Now and then a motor has to come off upward, through an opening in the floor of a control cabinet. The rest of the time that opening must be shut, to keep scale dust away from the electronics. Design the cover.

Datum: the opening's middle. The opening is 220 x 110 mm with 10 mm corners. Round it are four M5 threads at ±120 and ±65 mm, in nuts that stand up on the floor's upper side, so the cover goes on from below. There, in service, the motor travels past 18 mm under the floor.

The cover carries nothing but itself. A fitter holds it overhead with one hand while starting the screws. Expect twenty a year.

Eighteen millimetres above a moving motor leaves no reason for folds or a handle. The cover is a flat piece of 1.5 mm DC01, laser cut and powder coated. With the heads of its M5 screws it takes up a little over 4 mm, so about 14 mm stays free.

It measures 260 x 150 mm and laps the opening by 20 mm all round. The screws sit in the middle of that lap, 10 mm from its edges. That is enough to lie flat against the floor and keep out scale dust that is stirred up below it; a gasket is not needed for dust of this kind.

The holes are 5.5 mm, and the corners are rounded to 5 mm for the hand that holds it. At 0.46 kg it is easy to keep up with one hand while the first screw goes in.

The model, in FreeCAD:

```python
"""Hatch cover."""

import FreeCAD as App
import Part
from FreeCAD import Vector

BOTH = (1, -1)
CLEAR = {3: 3.4, 4: 4.5, 5: 5.5, 6: 6.6, 8: 9, 10: 11}
SHEET = 1.5
HATCH = (220, 110)
HATCH_LAP = 20


def grid(x, y, z=0, about=(0, 0)):
    """The four corners of a rectangular pattern."""
    return [Vector(about[0] + i * x, about[1] + j * y, z) for i in BOTH for j in BOTH]


HATCH_SCREW = (HATCH[0] / 2 + HATCH_LAP / 2, HATCH[1] / 2 + HATCH_LAP / 2)

length = HATCH[0] + 2 * HATCH_LAP
width = HATCH[1] + 2 * HATCH_LAP
cover = Part.makeBox(length, width, SHEET, Vector(-length / 2, -width / 2, 0))
corners = [e for e in cover.Edges if e.BoundBox.ZLength > SHEET / 2]
cover = cover.makeFillet(5, corners)
cover = cover.cut([Part.makeCylinder(CLEAR[5] / 2, SHEET, p) for p in grid(*HATCH_SCREW)])

result = cover
Part.show(result)
```
